A facade-washing drone carries a plastic crate between its two landing skids. This part holds the crate there. Datum: middle of the part, on the plane that touches the tops of the skids; x across, y fore and aft.

- Skids: two straight 28 mm tubes along y, axes at x = ±246, 14 mm below the datum.
- Cable ties 5 mm wide hold the part to each skid at y = -144 and +126.
- Crate: 500 x 372 mm, standing on top, with M5 screws through its floor at x = ±150, y = 0. Its foot is only 448 x 340 mm and stands between the ties; the wider body starts 3 mm above the foot's underside and passes over them.
- The crate's 16 mm drains at x = ±175, y = ±130 must stay open below.
- Load: 11 kg parked, crate included; about 1 kg in flight.
- Outdoors, in constant spray; every gram costs flying height.
- 100 a year.

The part is a bridge between two tubes, so stiffness across the gap matters most. I use 2 mm 5052 sheet, laser-cut and bent, which needs no tooling.

The front and rear edges turn down into walls 24 mm deep. With 110 N spread over 492 mm the moment is 6.8 N m; the two walls alone have 384 mm³, which gives 18 MPa. They end at x = ±228, 4 mm short of the skids, so that the flat sheet can lie on the tubes and reach x = ±261.

Four windows of 198 x 145 mm take out weight and leave the crate's drains open. Their corners have a 20 mm radius. A 3 x 8 mm slot beside the skid takes the inner run of each tie; the outer run passes the sheet's edge. Two 5.5 mm holes take the crate's screws. The sheet is anodised against the spray.

CAD program (CadQuery, mm):

```python
"""Crate tray."""

import cadquery as cq

SIDES = (-1, 1)
CLEARANCE = {3: 3.4, 4: 4.5, 5: 5.5, 6: 6.6, 8: 9}
LEG_D = 28
SKID_X = 246
CRATE_Y = 24
CRATE_SCREW_X = 150
TRAY_T, TRAY_D, TIE_Y, TRAY_WINDOW_X, TRAY_WINDOW_Y = 2, 386, (-120, 150), (12, 210), (15, 160)
FLANGE_Z = -22
TIE_X = (SKID_X - LEG_D / 2, SKID_X + LEG_D / 2 + 1)


def rounded(length, width, r):
    return cq.Sketch().rect(length, width).vertices().fillet(r)


# Folded sheet; each bend has one thickness as its inside radius
length = 2 * (TIE_X[0] - 4)
inside = (
    cq.Workplane("XY", origin=(0, 0, FLANGE_Z))
    .box(length, TRAY_D - TRAY_T, -FLANGE_Z, centered=(True, True, False))
    .edges("|X and >Z")
    .fillet(TRAY_T)
)
tray = (
    cq.Workplane("XY", origin=(0, 0, FLANGE_Z))
    .box(length, TRAY_D + TRAY_T, TRAY_T - FLANGE_Z, centered=(True, True, False))
    .edges("|X and >Z")
    .fillet(2 * TRAY_T)
    .cut(inside)
)

# The flat runs on past the flanges at both ends
flat = TRAY_D / 2 - 1.5 * TRAY_T
tray = tray.union(
    cq.Workplane("XY").box(2 * TIE_X[1], 2 * flat, TRAY_T, centered=(True, True, False))
)

# Tie slots
slots = (
    cq.Workplane("XY")
    .pushPoints([(s * (TIE_X[0] - 1.5), y - CRATE_Y) for s in SIDES for y in TIE_Y])
    .placeSketch(rounded(3, 8, 1))
    .extrude(TRAY_T)
)

# Windows
windows = (
    cq.Workplane("XY")
    .rarray(sum(TRAY_WINDOW_X), sum(TRAY_WINDOW_Y), 2, 2)
    .placeSketch(
        rounded(TRAY_WINDOW_X[1] - TRAY_WINDOW_X[0], TRAY_WINDOW_Y[1] - TRAY_WINDOW_Y[0], 20)
    )
    .extrude(TRAY_T)
)

# Crate screws
screws = (
    cq.Workplane("XY")
    .pushPoints([(s * CRATE_SCREW_X, 0) for s in SIDES])
    .circle(CLEARANCE[5] / 2)
    .extrude(TRAY_T)
)

result = tray.cut(slots).cut(windows).cut(screws)
```
